Closing the underside of a model-aircraft servo, this cover also props up what sits inside. Datum: centre of its outer floor, z up, +y to the lead. Sizes in mm.

- Shell above: 12.0 x 23.4, seam z 2.5, inner faces x ±4.9 and y 10.6.
- Four 1.0 x 18 screws from below at x ±4.4, y ±10.15; heads 1.6 x 0.5, not beyond the floor; tips between z 18.5 and 19.
- Motor: 9.9, flats 8.0 apart facing y, axis y −6.2, rear z 1.4, boss to z 1.2. Tags 1.0 wide leave its +y flat at x ±1.2.
- Board: underside z 3.7, x ±4.7, y −1.95 to 10.45, notched to x ±3.51 from y 4.15 to 6.65.
- Sensor: 9.2, axis y 5.4, back z 9.4. A 45 N push comes down on it.
- Lead: three 1.2 cores side by side, x ±1.8, out over the +y rim between z 2.5 and 3.7.

Dry or damp air; 200,000 a year.

The 45 N push sets the tallest features. Two pillars pass through the board's notches and end at z 9.3, 0.1 mm behind the sensor. They start at 1.2 x 2.2 mm; drafted and chamfered, the pair still touches about 2.4 mm² of the sensor's back, so the pressure is 19 MPa. ABS carries that.

Injection moulding forms pillars, posts and cradle in one shot, all drawn the same way. Six posts rise to z 3.7 and carry the board. They also enter the shell with 0.04 mm of clearance a side, which locates the cover across and toward the lead; the other way, the cradle's ribs stop it on the motor after 0.075 mm.

The motor's end sits in a cradle with 0.075 mm of room a side. Two ribs close it toward the board and leave 4.4 mm between them for the tags. The 1.1 mm floor lies 0.1 mm behind the motor's boss as a backstop.

Corner reliefs 0.65 mm deep sink the screw heads and put the tips at z 18.65.

The part in CadQuery (millimetres):

```python
"""Bottom cover."""

import cadquery as cq

case_w, case_l, corner_r = 12.0, 23.4, 1.2
draft_angle = 0.5
wall = 1.1
deck_t = 1.0
floor = 1.1
cover_wall = 1.5
cover_h = 2.5
middle_h = 13.5
inner_r = 0.3
fit = 0.04  # from the shell's inner faces to posts and pillars; over both motor flats in partition_y
output_y, shaft_pitch = 5.4, 6.0
pin_y = output_y - shaft_pitch
seam_z = cover_h + middle_h
well_depth = 1.6  # the gear deck lies this far under the upper seam
deck_z = seam_z - well_depth
screw_x, screw_y = 4.4, 10.15
screw_hole_d = 1.12
partition_t = 1.1
rib_y = 8.2
relief, relief_h, relief_r, cover_edge_r = 2.6, 0.65, 0.9, 0.3
post_l, post_t, end_post_x = 1.4, 1.1, 2.6
pillar_l, pillar_t, pillar_play = 2.2, 1.2, 0.1  # behind the potentiometer
cradle_x, motor_gap = 2.2, 0.15  # round the motor's end cap
stages = [(0.2, 9, 47), (0.2, 13, 47), (0.3, 9, 31), (0.4, 7, 23)]
bore_chamfer = 0.15
centres = [module * (pinion + wheel) / 2 for module, pinion, wheel in stages]
motor_y = pin_y - centres[0]
motor_d = 9.9
motor_flats = 8.0
motor_l = 12.0
cap_l = 1.6
nest_z = deck_z - deck_t  # where motor and potentiometer seat
pot_h = 4.0
core_d = 1.2
board_z = cover_h + core_d
screw_places = [(i * screw_x, j * screw_y) for j in (-1, 1) for i in (-1, 1)]
partition_y = motor_y + (motor_flats + fit + partition_t) / 2
pillar_x = case_w / 2 - wall - fit - pillar_t  # their inner faces
board_stops = [(i, y) for y in (partition_y, rib_y) for i in (-1, 1)]


def level(z):
    return cq.Workplane("XY", origin=(0, 0, z))


def flatted(d, flats):
    """A circle with two flats that face along y."""
    return cq.Sketch().circle(d / 2).rect(2 * d, flats, mode="i")


def corner_blocks(x, y, r, z, h):
    """The case's corners beyond x and y, each with a round inner corner."""
    return (
        level(z)
        .rarray(2 * x + case_w / 2, 2 * y + case_w / 2, 2, 2)
        .rect(case_w / 2, case_w / 2)
        .extrude(h)
        .edges("|Z")
        .fillet(r)
    )


inside_x, inside_y = case_w / 2 - wall, case_l / 2 - wall

# They enter the middle case and carry the board
posts = (
    level(floor)
    .pushPoints([(i * (inside_x - fit - post_t / 2), y + (post_l - partition_t) / 2) for i, y in board_stops])
    .rect(post_t, post_l)
    .extrude(board_z - floor)
    .pushPoints([(i * end_post_x, inside_y - fit - post_t / 2) for i in (-1, 1)])
    .rect(post_l, post_t)
    .extrude(board_z - floor)
    .faces(">Z")
    .edges()
    .chamfer(bore_chamfer)
)

# They pass the board and stand behind the potentiometer, to take the push that fits a horn
pillar_outlines = (
    cq.Sketch()
    .push([(i * (pillar_x + pillar_t / 2), output_y) for i in (-1, 1)])
    .rect(pillar_t, pillar_l)
    .reset()
    .vertices()
    .fillet(inner_r)
)
pillars = (
    level(floor)
    .placeSketch(pillar_outlines)
    .extrude(nest_z - pot_h - pillar_play - floor, taper=draft_angle)
    .faces(">Z")
    .edges()
    .chamfer(bore_chamfer)
)

tray = (
    level(floor)
    .rect(case_w - 2 * cover_wall, case_l - 2 * cover_wall)
    .extrude(cover_h - floor)
    .cut(corner_blocks(case_w / 2 - relief - wall, case_l / 2 - relief - wall, corner_r, floor, cover_h - floor))
    .faces("<Z")
    .edges()
    .fillet(inner_r)
)

# The case narrows from the seam down
case_outline = cq.Sketch().rect(case_w, case_l).vertices().fillet(corner_r)
cover = (
    level(cover_h)
    .workplane(invert=True)
    .placeSketch(case_outline)
    .extrude(cover_h, taper=draft_angle)
    .faces("<Z")
    .edges()
    .fillet(cover_edge_r)
    .cut(corner_blocks(case_w / 2 - relief, case_l / 2 - relief, relief_r, 0, relief_h))
    .cut(tray)
    .union(posts)
    .union(pillars)
)

# Cradle round the motor's end cap, which sets this end of the cover; the floor is the motor's backstop
cradle = (
    level(floor)
    .pushPoints([(i * (cradle_x + inside_x) / 2, partition_y) for i in (-1, 1)])
    .rect(inside_x - cradle_x, partition_t)
    .extrude(cover_h - floor)
)
motor_cap = (
    cq.Workplane("XY", origin=(0, motor_y, nest_z - motor_l - motor_gap))
    .placeSketch(flatted(motor_d + motor_gap, motor_flats + motor_gap))
    .extrude(cap_l)
)
screw_holes = level(0).pushPoints(screw_places).circle(screw_hole_d / 2).extrude(cover_h)

result = cover.union(cradle).cut(motor_cap).cut(screw_holes)
```
